Inside one pole of a circuit breaker, two contact arms swing side by side. An insulating wall must keep the main contact's arc away from the isolating contact.

Coordinates in mm: x across from the housing seam, y back from the front, z up.

- The arms' facing sides are at x = -3 and 6.5; from y = 14 to 30 they sweep z 45 to 60.
- Live conductors on the main side end at x = 2.3.
- Above, the arc chute's side sheet stands at x = 3.1 to 3.6, with its lower edge at z = 73.
- The fixed contact crosses the pole at z = 60 to 61.5, from y = 19.7 to 28.3. Its tip for the main arm reaches down to z = 58.3. Its tip for the isolating arm, at x = 5.5 to 9.5 and y = 24.3 to 28.3, reaches down to z = 59.1 and is in place before the wall, which passes it on the way in.
- A runner crosses the pole; its rear face slopes from (y 28.9, z 64.2) to (22.2, 71.4). It starts on top of the fixed contact, and its bend reaches back to y = 29.4.
- A rivet sleeve of 5 mm diameter crosses at (38.3, 60.5).
- The case has sockets at (24, 42.7) and (37, 53.5), with 2.4 mm bores 2.8 mm deep and rims at x = -8.9.
- A cover rib ends at x = 3.7, at y = 36.5, z 43 to 48.
- It is assembled along x, 180,000 a year.

This wall needs insulation, an irregular outline and two supports that reach across the main side. Moulding in flame-retardant PA6 gives all three in one piece.

- **Plate.** It is 1.2 mm thick, from x = 2.4 to 3.6. That clears the live edges by 0.1 mm and brings it under the chute's side sheet. Its top edge stops 0.1 mm below the sheet, so the two continue as one wall.
- **Posts.** Two posts, 3.2 mm thick at the plate, rest with their shoulders on the socket rims and so set the plate's distance from the case. Pins of 2.2 mm enter the 2.4 mm bores, with chamfered ends to find them.
- **Holding.** The cover's rib ends 0.1 mm from the plate, so the closed housing keeps the pins in their sockets without a screw or clip.
- **Outline.** The upper front edge follows the sloping runner at about 0.4 mm. A recess in the rear edge passes the rivet sleeve with 0.3 mm to spare.
- **Slit under the fixed contact.** A straight edge at z = 57.6 would stop 2.4 mm below the fixed contact, and the arc starts beside this slit. So the edge rises to z = 59.6 and, behind the contact, follows its end up to the runner, which leaves about 0.4 mm to both. From y = 23.9 to 28.7 it dips to z = 58.7, which lets the wall pass the isolating arm's tip by 0.4 mm as it goes in along x. The dip leaves 1.3 mm open below the fixed contact, but from 0.4 mm above the face of the main tip, where the arc starts. A short-circuit test must show that no arc gets through there.

CAD program (build123d, mm):

```python
"""Partition."""

from math import copysign
from build123d import *

RIB = 1.2
DRAFT = 0.6
PLAY = 0.1
INNER = 11.7
RISER_X = 2.3
CHUTE_Z = (73, 98)
PARTITION_X, POSTS = RISER_X + PLAY, [(24, 42.7), (37, 53.5)]


def side(x=0):
    return Plane.YZ.offset(x)


def drafted(part, amount, mode=Mode.ADD):
    """Extrudes the last sketch of a part so that it narrows by the mould's draft."""
    plane = part.pending_face_planes[0]
    prisms = extrude(amount=amount, mode=Mode.PRIVATE).solids()
    add([p.draft(p.faces() - p.faces().filter_by(plane), plane, copysign(DRAFT, amount)) for p in prisms], mode=mode)


with BuildPart() as partition:
    with BuildSketch(side(PARTITION_X)):
        Polygon((14, 40.3), (39, 40.3), (39, 55), (35.5, 58), (35.5, 63), (39, 66), (39, CHUTE_Z[0] - PLAY), (23, CHUTE_Z[0] - PLAY),
                (23, 71.2), (30.5, 63), (28.7, 61.3), (28.7, 58.7), (23.9, 58.7), (23.9, 59.6), (14, 59.6), align=None)  # dips to pass the isolating tip
    extrude(amount=RIB)
    with BuildSketch(side(PARTITION_X)), Locations(*POSTS):
        Circle(1.6)
    drafted(partition, 2.8 - INNER - PARTITION_X)
    with BuildSketch(side(2.8 - INNER)), Locations(*POSTS):
        Circle(1.1)
    extrude(amount=-2.6)
    chamfer(partition.edges().group_by(Axis.X)[0], 0.3)

result = partition.part
```
